- Joins a 1.85 m sheet-steel mast to the 10 mm steel deck of a wrapping robot. The mast must come off the deck again.
- Datum: the mast's rear face, on its centre line. The mast is 248 mm deep and 184 wide, with 3 mm walls that stand on this part.
- Guide rails lie against the inside of both side walls and run down through the deck with a moving trolley. Keep the whole width between the walls free for the first 80 mm.
- An 8 mm stiffening plate stands against the left wall's outside, from 45 to 203 mm ahead of the datum.
- Cables cross the front; a clip with an M5 screw holds them 260 mm ahead and 5 mm left.
- Room: 145 mm to each side, 285 ahead.
- Worst load: the robot is hoisted by the mast's top, and 250 kg hang from the foot, 335 mm ahead of its middle.
- 300 a year.

The rails and the trolley need the middle, so the foot is a U, open to the rear. Its inner edge lies 0.3 mm outside the walls' inner faces: the rails pass, and the 3 mm walls still stand on 2.7 mm of plate for welding.

Hoisting sets the screws. It brings 2450 N and 2450 x 0.335 = 820 N m. Six M10 screws in three rows, 99 mm apart, put 0.4 + 2.1 = 2.5 kN on each front one.

The screws stand 20 mm outside the walls, where their heads clear the stiffening plate by 4 mm. Over that lever, a 50 mm strip of 8 mm plate sees about 93 MPa, so S235 is enough.

The plate is 276 x 256 mm, and a 36 mm bar at the front ties the legs together and takes the clip's tapped hole. It is a flat laser blank that needs no bending, only tapping and welding.

CAD program (build123d, mm):

```python
"""Mast foot. x points ahead, from 100 mm ahead of the mast's rear face; y points left from the centre line; z = 0 is the underside, on the deck."""

import math
from build123d import *

CLEAR = {3: 3.4, 4: 4.5, 5: 5.5, 6: 6.6, 8: 9, 10: 11, 12: 13.5, 16: 17.5}  # ISO 273, medium
CLIP_REACH = 9.5
MAST_X = (-100, 148)
MAST_HALF = 92
MAST_T = 3
MAST_FOOT_T = 8
MAST_FOOT_HALF = 128
MAST_FOOT_X = 176
MAST_IN = MAST_HALF - MAST_T
MAST_SCREWS = [(x, y) for x in (-75, 24, 123) for y in (-112, 112)]
FOOT_CLIP = (160, -10, 11)  # place and bore of the cable clip on the foot


def sin(angle):
    return math.sin(math.radians(angle))


def tan(angle):
    return math.tan(math.radians(angle))


def outline(points):
    """A face from (x, y) corners. A third number rounds that corner, or chamfers it if it is negative."""
    corners = [Vector(p[0], p[1]) for p in points]
    ends, edges = [], []
    for k, (p, c) in enumerate(zip(points, corners)):
        size = p[2] if len(p) > 2 else 0
        a, b = (corners[k - 1] - c).normalized(), (corners[(k + 1) % len(points)] - c).normalized()
        half = a.get_angle(b) / 2
        reach = size / tan(half) if size > 0 else -size
        ends.append((c + a * reach, c + b * reach))
        if size > 0:
            edges.append(Edge.make_three_point_arc(ends[-1][0], c + (a + b).normalized() * (size / sin(half) - size), ends[-1][1]))
        elif size < 0:
            edges.append(Edge.make_line(*ends[-1]))
    edges += [Edge.make_line(a[1], b[0]) for a, b in zip(ends, ends[1:] + ends[:1]) if (a[1] - b[0]).length > 1e-6]
    face = Face(Wire(edges))
    return face if face.normal_at().Z > 0 else -face


def symmetric(half):
    """The corners of a left half, followed by their mirror images."""
    return [*half, *[(p[0], -p[1], *p[2:]) for p in reversed(half)]]


FOOT_CLIP_SCREW = (FOOT_CLIP[0], FOOT_CLIP[1] + FOOT_CLIP[2] / 2 + CLIP_REACH)

inner = MAST_IN + 0.3  # the rails pass it
with BuildPart() as foot:
    with BuildSketch():
        add(outline(symmetric([(MAST_X[0], inner), (MAST_X[0], MAST_FOOT_HALF, 8), (MAST_FOOT_X, MAST_FOOT_HALF, 20)])
                    + symmetric([(MAST_X[1] - MAST_T - 5, inner, 5)])[::-1]))
        with Locations(*MAST_SCREWS):
            Circle(CLEAR[10] / 2, mode=Mode.SUBTRACT)
        with Locations(FOOT_CLIP_SCREW):
            Circle(2.5, mode=Mode.SUBTRACT)
    extrude(amount=MAST_FOOT_T)

result = foot.part
```
